Bearing wanted for a small chain idler that swings back and forth by hand, a few turns at a time.

It sits in the idler's steel hub, which has a 9 mm bore, 12 mm long, and turns with it on a fixed, zinc-plated steel axle of 5.9 mm. Steel cheeks stand on both sides, 13 mm apart, and the hub must not rub on them.

The load is 123 N, always from the same side. Friction here is felt directly in the operator's hand, and nobody will oil it often. Paint dust is about. Quantity is 800 a year.

Slow swinging under a steady load suits a plain bearing. Phosphor bronze runs well on steel with little grease, and the pressure is low: 123 / (5.9 × 12.3) = 1.7 MPa.

The bore is 6 mm, 0.1 mm over the axle. The outside is 9.03 mm, so it presses into the hub with 0.03 mm of interference. That can close the bore by no more than about the same amount, and the axle stays free.

At 12.3 mm long it stands out 0.15 mm at each end of the hub. Bronze, not steel, then touches the cheeks, with 0.7 mm of total end play.

It is turned from bar, with bore and outside cut in one chucking to keep them concentric. The end pressed in first tapers by 0.3 mm on the radius over its last millimetre, to start it straight.

CAD program (build123d, mm):

```python
"""Idler bush."""

from build123d import *

IDLER_BUSH_D, IDLER_BUSH_L, IDLER_PRESS = 9, 12.3, 0.03
AXLE_BORE = 6


def turned(*points):
    """A solid of revolution about Z, from its (radius, z) outline."""
    with BuildPart(mode=Mode.PRIVATE) as body:
        with BuildSketch(Plane.XZ):
            Polygon(*points, align=None)
        revolve(axis=Axis.Z)
    return body.part


bore = AXLE_BORE
seat = IDLER_BUSH_D + IDLER_PRESS
length = IDLER_BUSH_L

r = seat / 2

result = turned((bore / 2, 0), (r, 0), (r, length - 1), (r - 0.3, length), (bore / 2, length))
```
